This part turns shaft rotation into a 5 mm stroke for a pump's connecting rod. Datum: the rod bearing's axis and inboard face, x outboard.
- Rod bearing 6002: 15 mm bore, 9 mm wide; inner ring 20.4 mm outside. Pressed on against a stop.
- Shaft: 7.99 mm, parallel to the bearing axis and 2.5 mm from it. Close sliding fit.
- The shaft has a 90° dimple at x = 13, square to the throw, for an M4 cone-point screw.
- Counterweight: 8 mm wide, inboard face at x = 17. Its D-shaped bore is 19 mm, with the flat 7.6 mm from the bearing axis on the throw side. It must be stopped axially and keyed. Its own M4 set screw, at x = 21, presses on the part from the throw side.
- The shaft may end at x = 26.5.
- Load: 155 N from the rod, 388 N mm peak torque, 2,800 rpm.
- Two per pump: 10,000 a year.

An 8 mm hole set 2.5 mm off centre reaches 6.5 mm from the axis of a 15 mm journal. That leaves a wall of only 1.0 mm, so the part is steel and relies on the shaft inside to back the thin side.

Free-cutting bar suits the work: turn journal and hub, ream the offset hole, mill one flat and tap one thread.

The hub is 18.8 mm in diameter. It gives the bearing a shoulder but stays below the inner ring's 20.4 mm, so it cannot touch the rest of the bearing. It also enters the counterweight's bore with 0.1 mm radial clearance.

The M4 screw passes through the hub 4 mm from the shoulder, square to the throw, where there is about 5 mm of metal for its thread.

From 8 mm beyond the shoulder, a flat lies 7.5 mm from the axis on the throw side. It keys the counterweight, and its step is the axial stop toward the bearing. The counterweight's set screw, tightened on the flat, keeps it from sliding off outboard.

CAD program (build123d, mm):

```python
"""Eccentric. Origin on its own axis, x, at the shoulder; the shaft lies THROW toward -y."""

from build123d import *

THROW = 2.5
MAIN_BEARING, ROD_BEARING = (8, 12.5, 22, 7), (15, 20.4, 32, 9)  # 608 and 6002: bore, inner ring, outside, width
JOURNAL_L, HUB_D, HUB_L, HUB_SCREW_X = ROD_BEARING[3], 18.8, 17.5, 4  # eccentric, from its shoulder
HUB_STEP_X, HUB_FLAT = 8, 7.5  # a flat on the side of the throw keys the counterweight, and its step stops it
MIN = (Align.CENTER, Align.CENTER, Align.MIN)


def along_x(x, y=0, z=0):
    return Location((x, y, z), (0, 90, 0))


def turned(*points):
    """A solid of revolution about z through (radius, z) points."""
    with BuildPart() as body:
        with BuildSketch(Plane.XZ):
            Polygon(*points, align=None)
        revolve(axis=Axis.Z)
    return body.part


r = ROD_BEARING[0] / 2 + 0.005
blank = along_x(0) * turned((0, -JOURNAL_L), (r - 0.3, -JOURNAL_L), (r, -JOURNAL_L + 0.5), (r, 0), (HUB_D / 2, 0), (HUB_D / 2, HUB_L), (0, HUB_L))
with BuildPart() as eccentric:
    add(blank)
    with Locations(along_x(0, -THROW)):
        Cylinder(MAIN_BEARING[0] / 2, 2 * HUB_L, mode=Mode.SUBTRACT)
    with Locations((HUB_SCREW_X, -THROW, 0)):
        Cylinder(2, HUB_D, align=MIN, mode=Mode.SUBTRACT)
    with Locations((HUB_STEP_X, HUB_FLAT)):
        Box(HUB_L, HUB_D, HUB_D, align=(Align.MIN, Align.MIN, Align.CENTER), mode=Mode.SUBTRACT)

result = eccentric.part
```
